A drone's arm folds at a butt joint, and I need the sleeve that locks it by hand, without tools.

Datum: the butt face at x = 0, x outward along the arm. Inboard, the fixed block has an M38 × 1.5 thread from x = -1 to -12, then a 35.2 mm neck with an O-ring of 1.8 mm cord at x = -13.2; the block's face is at x = -16. Outboard, the arm's knuckle is 36 mm across up to x = 27.5, where it steps down to 33 mm. Beyond it runs a 30 mm tube.

Locked, the sleeve pulls on that step, closes the joint and seals on the ring. Full thrust bends the joint with 49 N m. Unlocked, it slides outward along the arm and stays on it. Expect rain and cleaning chemicals. We need 300 a year.

This is a union nut, and all its working faces are round, so it is turned from 6061-T6 tube and anodised, with the thread masked.

It is 48 mm long and reaches from x = -15.5 to 32.5, from just off the block's face to past the knuckle's step. At the outer end the bore narrows to 33.1 mm. This 5 mm thick lip bears on the step, and it still slides over the 33 mm tail and the tube.

The thread starts 3.5 mm inside. Ahead of it the 38.1 mm mouth leaves 1.45 mm round the neck, so the 1.8 mm ring is squeezed by 19%. A taper at the edge leads the ring in.

The outside is 41 mm. Just past the block's thread, where the wall is 1.5 mm, bending gives 48,800 N mm / 1,773 mm³ = 28 MPa. A shallow groove, 40.2 mm across, runs round the threaded end.

A plain outside would be too smooth to tighten reliably with wet hands: the groove runs the way the hand turns and gives no hold. So a straight knurl of 1 mm pitch, cut 0.5 mm deep, runs from x = 4 out to the taper at the outer end, where its tool starts. At least 1.8 mm of wall remains under it, and bending gives 48,800 N mm / 1,974 mm³ = 25 MPa there.

Nothing but friction stops it unscrewing, so vibration must be tested.

The part in FreeCAD (millimetres):

```python
"""Lock sleeve."""

import FreeCAD as App
import Part
from FreeCAD import Vector

LEAD_IN = 0.4
SHOULDER_X = 27.5
TAIL_D = 33
SLEEVE_D = 41
SLEEVE_L = 48
SLEEVE_AT = -15.5
SLEEVE_WAIST = (40.2, 7, 9)
LOCK_D = 38
LOCK_MINOR = 36.4
SLEEVE_MOUTH = 3.5
SLEEVE_THREAD_END = 17
KNURL_FROM, KNURL_DEPTH, KNURL_GROOVES = 19.5, 0.5, 128  # so many give a pitch of 1 mm


def half_section(points):
    """The face of a turned piece from its (diameter, z) corners."""
    corners = [Vector(d / 2, 0, z) for d, z in points]
    return Part.Face(Part.makePolygon(corners + corners[:1]))


SLEEVE_OUTSIDE = [(SLEEVE_D - 0.8, 0), (SLEEVE_D, 1), (SLEEVE_D, SLEEVE_WAIST[1]), SLEEVE_WAIST[:2], SLEEVE_WAIST[::2], (SLEEVE_D, SLEEVE_WAIST[2]),
                  (SLEEVE_D, SLEEVE_L - 6), (SLEEVE_D - 3, SLEEVE_L)]
SLEEVE_INSIDE = [(TAIL_D + 0.1, SLEEVE_L), (TAIL_D + 0.1, SHOULDER_X - SLEEVE_AT), (LOCK_MINOR, SHOULDER_X - SLEEVE_AT), (LOCK_MINOR, SLEEVE_THREAD_END),
                 (LOCK_D, SLEEVE_THREAD_END), (LOCK_D, SLEEVE_MOUTH), (LOCK_D + 0.1, SLEEVE_MOUTH), (LOCK_D + 0.1, 2 * LEAD_IN), (LOCK_D + 0.1 + 2 * LEAD_IN, 0)]


def make_lock_sleeve():
    """A union nut: it screws on to the fixed block, and its shoulder draws the knuckle's butt face home.

    Here z runs outward along the arm from the threaded end; z = 0 is the brief's x = -15.5.
    """
    axis = Vector(0, 0, 1)
    part = half_section(SLEEVE_OUTSIDE + SLEEVE_INSIDE).revolve(Vector(0, 0, 0), axis, 360)
    # the knurl gives wet hands hold; it runs out into the end's taper, and its crests stay blunt
    corners = [Vector(SLEEVE_D / 2 + x, y, KNURL_FROM) for x, y in [(-KNURL_DEPTH, 0), (0.05, -0.49), (0.05, 0.49)]]
    groove = Part.Face(Part.makePolygon(corners + corners[:1])).extrude(Vector(0, 0, SLEEVE_L - KNURL_FROM))
    grooves = [groove.rotated(Vector(0, 0, 0), axis, i * 360 / KNURL_GROOVES) for i in range(KNURL_GROOVES)]
    return part.cut(Part.makeCompound(grooves))


result = make_lock_sleeve()
Part.show(result)
```
